Part that carries a robot's swinging signal arm on its shaft. One each side, mirrored in use; 300 a year.

- Datum: pivot axis, y up, arm hanging down.
- Shaft flange: 36 mm across, with a 9.8 mm pilot 4 mm long and three M4 threads on a 13 mm radius, the first straight up.
- Arm shell: inside it reaches from 67 mm above the pivot to 351 below; 134 mm wide at 40 below, 89 mm at 224 below. Screw bosses at (0, 52), (±48, -70) and (±28, -240) take 2.9 mm screws.
- A fixed round stop, 10 mm across, stands 41 mm above the pivot and must end the swing at 60°.
- A fixed 2.5 mm lead passes 28 mm above the pivot and must stay free over the whole swing.
- Load: 100 N outward on the shell, 298 mm below the pivot.

A traveller's pull bends this plate about the shaft's flange. At the flange's lower edge the moment is 100 × 280 = 28,000 N mm. Over the full 130 mm width at 4 mm thickness that is 81 MPa, but the load gathers towards the 36 mm flange and the local stress is higher. Hence 6061-T6, with about 275 MPa of yield, laser-cut.

The outline follows the shell's inside with 0.8 mm to spare, so the plate is as wide as it can be.

Stop and lead run in two curved lanes above the pivot, away from the loaded half. The stop's lane is 11 mm wide and ends where the 10 mm head meets it at 60°. The lead's lane is 14 mm wide. They merge into one opening from 22.5 to 46.5 mm radius. It is symmetrical, so the same plate fits both sides.

A 10 mm hole centres the plate on the shaft's pilot, and the screw holes are plain clearance holes.

CAD program (CadQuery, mm):

```python
"""Paddle back."""

from math import cos, degrees, dist, radians, sin
import cadquery as cq

CLEAR = {3: 3.4, 4: 4.5, 5: 5.5, 6: 6.6}  # clearance holes, ISO 273 medium
THIN_WALL = 2.5
PADDLE = [(0, -70), (35, -58), (57, -29), (67, 5), (69.5, 40), (67, 80), (57, 148), (47, 224), (44, 275), (46, 310), (33, 341), (0, 354)]
PADDLE_BACK = (2, 6)
PADDLE_BOSSES = [(0, -52), (-48, 70), (48, 70), (-28, 240), (28, 240)]
PADDLE_WIRE_R = 28
PADDLE_STOP_R = 41
PADDLE_RANGE = (-20, 60)
HUB_SCREWS = (3, 13, 90)
HUB_PILOT = 10
STOP_SLOT = 11
HEADS = {"ISO4762": {6: (10, 6)}, "ISO7380": {3: (5.7, 1.65), 4: (7.6, 2.2), 6: (10.5, 3.3)}, "ISO10642": {3: (6.72, 1.86), 4: (8.96, 2.48)}, "TAPPING": {2.9: (5.5, 2.4), 3.9: (7.4, 3.2)}}


def drawn_in(points, by):
    """A closed loop of points that runs anticlockwise, moved inward along its normals."""
    near = [(points[k - 1], p, points[(k + 1) % len(points)]) for k, p in enumerate(points)]
    ways = [((cq.Vector(p) - cq.Vector(a)) * dist(a, p) ** -2 + (cq.Vector(b) - cq.Vector(p)) * dist(p, b) ** -2).normalized() for a, p, b in near]
    return [(p[0] - by * w.y, p[1] + by * w.x) for p, w in zip(points, ways)]


def polar(radius, angle, centre=(0, 0)):
    return (centre[0] + radius * cos(radians(angle)), centre[1] + radius * sin(radians(angle)))


def ring_of(count, radius, start=0):
    return [polar(radius, start + 360 * k / count) for k in range(count)]


def paddle_outline(z, inset):
    """About the pivot; the tip points to -y and the outer face to +z."""
    right = [(half, -down) for half, down in PADDLE[::-1]]
    loop = right + [(-x, y) for x, y in right[-2:0:-1]]
    return cq.Workplane("XY", origin=(0, 0, z)).spline(drawn_in(loop, inset), periodic=True, makeWire=True)


def arc_slot(radius, width, swing):
    """A round-ended slot about the pivot, to both sides of +y."""
    inner, outer = radius - width / 2, radius + width / 2
    first, last = 90 - swing, 90 + swing
    return (
        cq.Workplane("XY")
        .moveTo(*polar(outer, first))
        .threePointArc(polar(outer, 90), polar(outer, last))
        .threePointArc(polar(width / 2, last + 90, polar(radius, last)), polar(inner, last))
        .threePointArc(polar(inner, 90), polar(inner, first))
        .threePointArc(polar(width / 2, first - 90, polar(radius, first)), polar(outer, first))
        .close()
        .extrude(10)
    )


def make_paddle_back():
    swing = PADDLE_RANGE[1] - degrees((STOP_SLOT - HEADS["ISO4762"][6][0]) / 2 / PADDLE_STOP_R)
    back = paddle_outline(PADDLE_BACK[0], THIN_WALL + 0.8).extrude(PADDLE_BACK[1] - PADDLE_BACK[0])
    # the light's lead passes in the inner lane, and the stop runs in the outer one
    for radius, width in ((PADDLE_WIRE_R + 1.5, 14), (PADDLE_STOP_R, STOP_SLOT)):
        back = back.cut(arc_slot(radius, width, swing))
    return (
        back.faces(">Z")
        .workplane(origin=(0, 0, 0))
        .circle(HUB_PILOT / 2)
        .pushPoints(ring_of(*HUB_SCREWS))
        .circle(CLEAR[4] / 2)
        .pushPoints([(x, -down) for x, down in PADDLE_BOSSES])
        .circle(CLEAR[3] / 2)
        .cutThruAll()
    )


result = make_paddle_back()
```
